This is the curved arm of a log grapple's jaw; two of them carry a blade between them. Take the jaw's pivot as origin, x toward the tip and y up, with the jaws shut.

The arm joins a 65 mm pivot boss at the origin to a cross tube turned to 105 mm at (54, −114). The blade starts at (728, −124) and rises at 50°; it is 12 thick, and reaches 42 mm ahead of that point and 90 back along the arm. Tools need a 50 mm passage at (79.6, −19.8). The other pivot is at x = 620, and the frame's underside is 93 below the pivots at mid-span. A 90 mm log must be gripped against it there. Stay above y = −380. The gap across the arm is 25 mm wide.

Each arm sees 11.5 kN at the blade in a normal grip, and 21 kN, square to the line from the pivot, if its jaw jams alone. Logs, stones and grit rub it. Yearly need: 1,200.

A flat plate does this job, since the grip's loads lie in its plane. It is laser-cut from 15 mm wear steel, which leaves 10 mm of the gap for running clearance. The model shows its edges sharp; they are broken by 0.4 mm after cutting, for the hand and the paint.

The hollow upper edge passes under the log at mid-span and closes far enough to press a 90 mm one against the frame. The lowest point is at y = −302. Depth falls toward the tip with the bending moment. The weakest section lies just behind the blade, 39 deep, where the force at the edge has a lever of about 90 mm. With the jaw jammed it sees 21 kN × 90 mm / 3,800 mm³, about 500 MPa. Structural steel would bend there; 450 HB plate doesn't, and it resists the grit.

The nose ends in a square face 12 high, level with the blade, so a thin log rolls over the joint. The holes for boss and tube are 0.4 over size for welding. Between the tool hole and the tube's hole 20 mm of plate remains.

The model, in CadQuery:

```python
"""Tine."""

from math import asin, atan2, cos, hypot, radians, sin
import cadquery as cq


def polar(r, angle):
    return r * cos(radians(angle)), r * sin(radians(angle))


LINK_PIN = polar(82, -14)  # centre of the tool passage
TUBE_AT = (54, -114)
TINE_T = 15
WELD_GAP = 0.4
TINE_SEAT = 105
ACCESS_D = 50  # the tool passage
TIP = (728, -124)
TIP_ANGLE = 50
TIP_T = 12
NOSE_TOP = [a + b for a, b in zip(TIP, polar(TIP_T, TIP_ANGLE + 90))]
JAW_EAR, HEEL, HORN, CRADLE = (0, 0, 50), (231, -3, 280), (74, 52, 30), (438, 93, -295)
TINE = [JAW_EAR, HEEL, (89, -77, 120), (452, 438, 750), (373, 139, 441), (*TIP, 0), (*NOSE_TOP, 0), (706, -167, 40), (469, 161, -364), CRADLE, HORN]
BOSS_D = 65


def outline(circles):
    """The closed wire that runs anticlockwise round the circles, as a belt would."""
    pairs = list(zip(circles, circles[1:] + circles[:1]))
    headings = [atan2(b[1] - a[1], b[0] - a[0]) - asin((b[2] - a[2]) / hypot(b[0] - a[0], b[1] - a[1])) for a, b in pairs]

    def touch(circle, heading):
        return circle[0] + circle[2] * sin(heading), circle[1] - circle[2] * cos(heading)

    sketch = cq.Workplane("XY").moveTo(*touch(circles[0], headings[0]))
    for (a, b), before, after in zip(pairs, headings, headings[1:] + headings[:1]):
        sketch = sketch.lineTo(*touch(b, before))
        if b[2]:
            sketch = sketch.tangentArcPoint(touch(b, after), relative=False)
    return sketch.close()


plate = (
    outline(TINE)
    .extrude(TINE_T)
    .faces(">Z")
    .workplane(origin=(0, 0, TINE_T))
    .tag("top")
    .pushPoints([TUBE_AT])
    .hole(TINE_SEAT + WELD_GAP)
    .workplaneFromTagged("top")
    .pushPoints([(0, 0)])
    .hole(BOSS_D + WELD_GAP)
    .workplaneFromTagged("top")
    .pushPoints([LINK_PIN])
    .hole(ACCESS_D)
)

result = plate
```
